The gripper of a small robot arm twists on the end of a fixed neck. This part turns round the neck and carries the gripper. Positions in mm along the twist axis, from the wrist's bend axis.

- Two ball bearings on the neck, 20 x 27 x 4, at 43.5 to 47.5 and 62.5 to 66.5. They must hold the part against pull and push.
- Motor hub: 8 mm hexagon from 70.4 to 81.4. Stall torque 0.22 N m.
- End stops at ±93 degrees, against a tooth on the neck: radius 8 to 9.5, 20 degrees wide, 70.2 to 72.7.
- Gripper: back face at 88 with a recess 16.2 across and 1 deep. Two 2.2 screws at 5.8 to each side of the axis; a lead passes 6.1 off the axis, square to them.
- The gripper and 100 g at 170 hang from it.
- Fifty a year.

I print the sleeve in PA12, because the stops, the lead's slot and the stepped inside then cost no extra set-ups. Only the bearing bore is milled and the hexagon broached.

The bore is 27.02 mm, a sliding fit for both bearings. A shoulder at 66.5 takes a push, and a groove at 42.5 holds a wire ring that takes a pull. The outside is 33 mm, which leaves 3 mm of wall, or about 2 mm straight behind the groove and 1.4 mm between the groove and the chamfer at the mouth. It then steps down to 26 mm and to a 16 mm stem that enters the gripper's recess by 1 mm.

The hexagon pocket is 5.1 mm deep, with a drilled space below it for broaching chips. Two ribs inside, 20 degrees wide and centred 113 degrees to each side of the tooth, meet it at 93 degrees. At stall they take 0.22 / 0.00875 = 25 N.

The stem's end has two 1.7 mm pilot holes, 7 mm deep, and a 2 x 4.4 mm slot for the lead.

The model, in build123d:

```python
"""Wrist sleeve."""

import math
from build123d import *

END_PLAY = 0.2
PUSH = 0.2  # on the diameter of a printed seat, slipped or bonded
LEAD_IN = 0.4
PILOT = {2.2: 1.7, 2.9: 2.3}
N20_BOSS = 0.8
SENSOR_T = 2.2
HUB_AF = 8
CHIP_ROOM = 1
TWIST_HUB = (11, 2.4)
SNAP_WIRE = 2  # round wire snap rings
ROLL_BEARING = (20, 27, 4)
SEAT_PLAY = 0.02
JOINT_GAP = 0.5
TWIST_MOTOR_X = 67.2
NECK_END = TWIST_MOTOR_X + N20_BOSS + SENSOR_T
NECK_BEARINGS = (43.5, 62.5)
TWIST_TOOTH_R = (8, 9.5)
TOOTH_ANGLE = 20
SLEEVE_D, SLEEVE_X, SLEEVE_CHAMFER, STEP_D, STEP_END, STEM_D, STEM_END = 33, (40, 71), 2, 26, 79, 16, 89
SLEEVE_WEB = 76.5
STEM_SCREW_Z = 5.8
STEM_SCREW_L = 7
STEM_LEAD_Y = -6.1
WRIST_STOP = 93
HANGING = (Align.CENTER, Align.CENTER, Align.MAX)


def turned(profile, axis=Axis.Z):
    """A body of revolution through points (radius, height)."""
    with BuildPart() as body:
        with BuildSketch(Plane.XZ):
            Polygon(*(profile if axis == Axis.Z else [(x, r) for r, x in profile]), align=None)
        revolve(axis=axis)
    return body.part


def drilled(*steps, point=True):
    """The room of a blind hole down from z = 0: steps of (diameter, depth), ending in a 118 degree point."""
    profile, top = [(0, 0)], 0
    for diameter, depth in steps:
        profile += [(diameter / 2, -top), (diameter / 2, -depth)]
        top = depth
    return turned(profile + [(0, -top - point * steps[-1][0] / 2 / math.tan(math.radians(59)))])


def seat(*steps):
    """The room of a flat-bottomed seat with a lead-in, down from z = 0."""
    with BuildPart() as room:
        add(drilled(*steps, point=False))
        Cone(steps[0][0] / 2, steps[0][0] / 2 + LEAD_IN, LEAD_IN, align=HANGING)
    return room.part


def sector(radii, middle, span):
    """A piece of a ring, span degrees wide about the direction middle."""
    with BuildSketch() as outline:
        with BuildLine():
            inner, outer = (CenterArc((0, 0), radius, middle - span / 2, span) for radius in radii)
            for end in (0, 1):
                Line(inner @ end, outer @ end)
        make_face()
    return outline.sketch


def hub_pocket(depth):
    """The room of a broached hexagon down from z = 0, with flats toward y, over its drilled pilot hole."""
    with BuildPart() as pocket:
        add(seat((HUB_AF, depth + CHIP_ROOM)))
        with BuildSketch():
            RegularPolygon((HUB_AF + SEAT_PLAY) / 2, 6, major_radius=False)
        extrude(amount=-depth)
    return pocket.part


def snap_groove(diameter):
    """The groove of a round wire snap ring, about z = 0."""
    with BuildPart() as groove:
        Torus(diameter / 2, (SNAP_WIRE + PUSH / 2) / 2)
    return groove.part


TWIST_HUB_X = NECK_END + END_PLAY
SLEEVE_RING = NECK_BEARINGS[0] - SNAP_WIRE / 2
TWIST_HUB_POCKET = (Location(Plane((SLEEVE_WEB, 0, 0), x_dir=(0, 0, 1), z_dir=(-1, 0, 0))), TWIST_HUB_X + TWIST_HUB[0] + END_PLAY - SLEEVE_WEB)

_, outside, width = ROLL_BEARING
(start, end), bore, cut = SLEEVE_X, (outside + SEAT_PLAY) / 2, SLEEVE_CHAMFER
with BuildPart() as sleeve:
    add(turned([(bore + LEAD_IN, start), (SLEEVE_D / 2 - cut, start), (SLEEVE_D / 2, start + cut), (SLEEVE_D / 2, end - cut), (SLEEVE_D / 2 - cut, end), (STEP_D / 2, end),
                (STEP_D / 2, STEP_END), (STEM_D / 2, STEP_END), (STEM_D / 2, STEM_END - LEAD_IN), (STEM_D / 2 - LEAD_IN, STEM_END), (0, STEM_END), (0, SLEEVE_WEB),
                (STEP_D / 2 - 2, SLEEVE_WEB), (STEP_D / 2 - 2, end - 2), (bore - 1, NECK_BEARINGS[1] + width + 1), (bore - 1, NECK_BEARINGS[1] + width),
                (bore, NECK_BEARINGS[1] + width), (bore, start + LEAD_IN)], Axis.X))
    with Locations(Plane.YZ.offset(SLEEVE_RING)):
        add(snap_groove(outside), mode=Mode.SUBTRACT)
    for side in (-1, 1):  # two ribs stop the twist
        rib = sector((TWIST_TOOTH_R[0], STEP_D / 2 - 0.5), side * (WRIST_STOP + TOOTH_ANGLE) - 90, TOOTH_ANGLE)
        extrude(Plane.YZ.offset(NECK_END + JOINT_GAP) * rib, SLEEVE_WEB - NECK_END, dir=(1, 0, 0))
    with Locations(TWIST_HUB_POCKET[0]):
        add(hub_pocket(TWIST_HUB_POCKET[1]), mode=Mode.SUBTRACT)
    with BuildSketch(Plane.YZ.offset(STEM_END)):
        with Locations((STEM_LEAD_Y, 0)):
            SlotCenterToCenter(2.4, 2, rotation=90)
    extrude(amount=SLEEVE_WEB - STEM_END, mode=Mode.SUBTRACT)
    with BuildSketch(Plane.YZ.offset(STEM_END)):
        with Locations((0, -STEM_SCREW_Z), (0, STEM_SCREW_Z)):
            Circle(PILOT[2.2] / 2)
    extrude(amount=-STEM_SCREW_L, mode=Mode.SUBTRACT)

result = sleeve.part
```
